Four of these carry a chest of drawers, 20,000 a year in all. Take the point on the floor under the foot's centre as datum.

The foot is a plastic cap, 12 mm high and 25 across, whose 15 mm spigot presses into a 22 mm bore. The chest's underside is 153 mm up. A 3 mm steel mounting plate lies against it and will be welded to your part; it reaches from 70 to 310 mm from the datum, toward the chest's middle. There is no support nearer the foot than that. The inner end is closed by a plug for 25 mm tube, which goes 13 mm deep.

At least 110 mm must stay free between floor and leg under the chest. One foot may carry 500 N when the chest rocks on two feet, together with a 200 N sideways push at the floor. The part is in plain view, and gets knocked by vacuum cleaners.

The foot and plug call for 25 mm tube with a 1.5 mm wall. One bend turns it from upright into a level arm under the plate, so there is no welded corner on show.

In mild steel the load is modest. The bending moment is 500 x 70 + 200 x 137.5 = 62.5 Nm; over a section modulus of 614 mm³ that gives 102 N/mm², against a yield of 235.

The bend has a 50 mm centre-line radius, twice the diameter, which a draw bender with a mandrel forms without wrinkles. It ends 20 mm before the plate begins, so the whole plate lies on straight tube. The upright keeps 75 mm of straight tube for the clamp and the foot's spigot.

The arm is 330 mm long and runs 20 mm past the plate, which keeps the plug clear of the weld. Its underside is 125 mm above the floor. Powder coating follows the welding.

The model, in FreeCAD:

```python
"""Leg."""

import math

import FreeCAD as App
import Part
from FreeCAD import Vector

FLOOR_GAP = 153
LEG_D = 25
LEG_WALL = 1.5
LEG_R = 50
ARM_L = 330
PLATE_T = 3
ARM_Z = FLOOR_GAP - PLATE_T - LEG_D / 2
FOOT_H = 12

foot = Vector(0, 0, FOOT_H)
bend_start = Vector(0, 0, ARM_Z - LEG_R)
bend_mid = Vector(
    LEG_R - LEG_R * math.cos(math.pi / 4),
    0,
    ARM_Z - LEG_R + LEG_R * math.sin(math.pi / 4),
)
bend_end = Vector(LEG_R, 0, ARM_Z)
arm_end = Vector(ARM_L, 0, ARM_Z)

path = Part.Wire([
    Part.LineSegment(foot, bend_start).toShape(),
    Part.Arc(bend_start, bend_mid, bend_end).toShape(),
    Part.LineSegment(bend_end, arm_end).toShape(),
])


def sweep_circle(radius):
    profile = Part.Wire([Part.Circle(foot, Vector(0, 0, 1), radius).toShape()])
    return path.makePipeShell([profile], True, False)


result = sweep_circle(LEG_D / 2).cut(sweep_circle(LEG_D / 2 - LEG_WALL))
Part.show(result)
```
